This is the soft outside of a standing figure's left leg and left half of the hips. Heights are from the stand's top, and x = 0 is the figure's middle plane.

It covers a foam form that is already on the leg tube. The form is 40 × 46 mm (width × depth) at height 152, and 84 × 91 mm at 395. At 1,090 the whole hips' form is 214 × 147 mm.

Its neighbours:
- the foot's top at 152 mm, 58 × 63 mm;
- a calf guard whose inside is 104 × 111 mm at height 395;
- the torso cover at 1,090 mm, 234 × 167 mm;
- the right leg, which meets it at x = 0 from the crotch up.

Laces and a hip strap press on it. Visitors may touch it, and it should give like flesh. It carries no weight. We need 60 a year.

Silicone, moulded round the foamed leg, gives under a finger and under the laces. The foam form serves as the core, so the two stay bonded and no separate fitting is needed.

The layer is 10 mm thick, measured level. That fills the step between form and guard at the calf, (104 − 84) / 2, and brings the waist out to the torso cover. At the ankle it ends 60 × 66 mm, 1 to 2 mm outside the foot's top edge.

The piece runs from 152 to 1,090 mm in one length, so no seam crosses the thigh. Low down it is a closed sleeve. From the crotch up it is cut flat 0.1 mm short of x = 0, and a little higher it opens toward the middle. The right leg can then be fitted beside it without being forced.

The model, in FreeCAD:

```python
"""Left leg skin."""

import math
import FreeCAD as App
import Part
from FreeCAD import Vector

WAIST_Z = 1090
ANKLE_Z = 152
LEG_SKIN = 10
LEG = ((152, 52, 30, 23, 89, 2), (250, 54.5, 35, 17, 98, 2), (320, 56.5, 43, 13, 109, 2), (395, 58.5, 52, 8, 119, 2), (460, 60, 49, 2, 110, 2),
       (510, 61.5, 45, -6, 97, 2), (560, 62, 45, -12, 91, 2), (635, 63, 48, -22, 89, 2), (705, 66, 55, -41, 88, 2), (780, 70, 63, -64, 88, 2.1),
       (845, 68, 72, -81, 96, 2.2), (900, 56, 87, -90, 102, 2.3), (950, 32, 106, -97, 96, 2.3), (1000, 7, 123, -102, 83, 2.3),
       (1040, 0, 122, -103, 73, 2.3), (1090, 0, 117, -101, 66, 2.3))
SEAM = 0.1


def slopes(rows):
    rates = [[(v - u) / (b[0] - a[0]) for u, v in zip(a, b)] for a, b in zip(rows, rows[1:])]
    return [rates[0], *([2 * p * q / (p + q) if p * q > 0 else 0 for p, q in zip(a, b)] for a, b in zip(rates, rates[1:])), rates[-1]]


def row_at(rows, level):
    """The sizes at a level, on curves through the rows that never overshoot them, and run straight on past the ends."""
    inside = min(max(level, rows[0][0]), rows[-1][0])
    k = min(sum(r[0] <= inside for r in rows), len(rows) - 1) - 1
    h = rows[k + 1][0] - rows[k][0]
    t = (inside - rows[k][0]) / h
    rates = slopes(rows)
    return [(1 + 2 * t) * (1 - t) ** 2 * a + t * (1 - t) ** 2 * h * p + t * t * (3 - 2 * t) * b + t * t * (t - 1) * h * q + (level - inside) * (q if t else p)
            for a, b, p, q in zip(rows[k], rows[k + 1], rates[k], rates[k + 1])][1:]


def sin(angle):
    return math.sin(math.radians(angle))


def cos(angle):
    return math.cos(math.radians(angle))


def spaced(first, last, steps):
    return [first + (last - first) * k / steps for k in range(steps + 1)]


def all_round(count):
    """Turns once round."""
    return [180 * u for u in spaced(-1, 1, count)[:-1]]


def oval(turn, x, half, front, back, fullness):
    reach = (abs(sin(turn)) ** fullness + abs(cos(turn)) ** fullness) ** (-1 / fullness)
    across, along = reach * sin(turn), reach * cos(turn)
    return x + half * across, (front + back) / 2 - (back - front) / 2 * along


def upright(rows):
    return lambda z, turn: Vector(*oval(turn, *row_at(rows, z)), z)


def curve(points):
    """A smooth closed curve through the points."""
    spline = Part.BSplineCurve()
    spline.interpolate(Points=points, PeriodicFlag=True, Tolerance=1e-6,
                       Parameters=[float(k) for k in range(len(points) + 1)])
    return spline


def parted(ring, strips):
    """A closed curve as a wire of equally long edges."""
    length = ring.length()
    cuts = [ring.FirstParameter,
            *(ring.parameterAtDistance(length * k / strips, ring.FirstParameter) for k in range(1, strips)),
            ring.LastParameter]
    return Part.Wire([ring.toShape(a, b) for a, b in zip(cuts, cuts[1:])])


def body(skin, levels, turns, strips):
    """The solid inside a skin, smooth all round."""
    rings = [[skin(level, turn) for turn in turns] for level in levels]
    # solid, not ruled, not closed, up to degree 8
    return Part.makeLoft([parted(curve(ring), strips) for ring in rings], True, False, False, 8)


def leg_body(depth):
    """Leg and hips, not yet cut at the middle, down to a depth under the skin."""
    rows = tuple((z, x, half - depth, front + depth, back - depth, fullness) for z, x, half, front, back, fullness in LEG)
    return body(upright(rows), spaced(ANKLE_Z, WAIST_Z, 23), all_round(18 if depth else 30), strips=3)


def make_left_leg_skin():
    skin = leg_body(0).cut(leg_body(LEG_SKIN))
    left_side = Part.makeBox(500, 1000, WAIST_Z + 200, Vector(SEAM, -500, 0))
    return skin.common(left_side)


result = make_left_leg_skin()
Part.show(result)
```
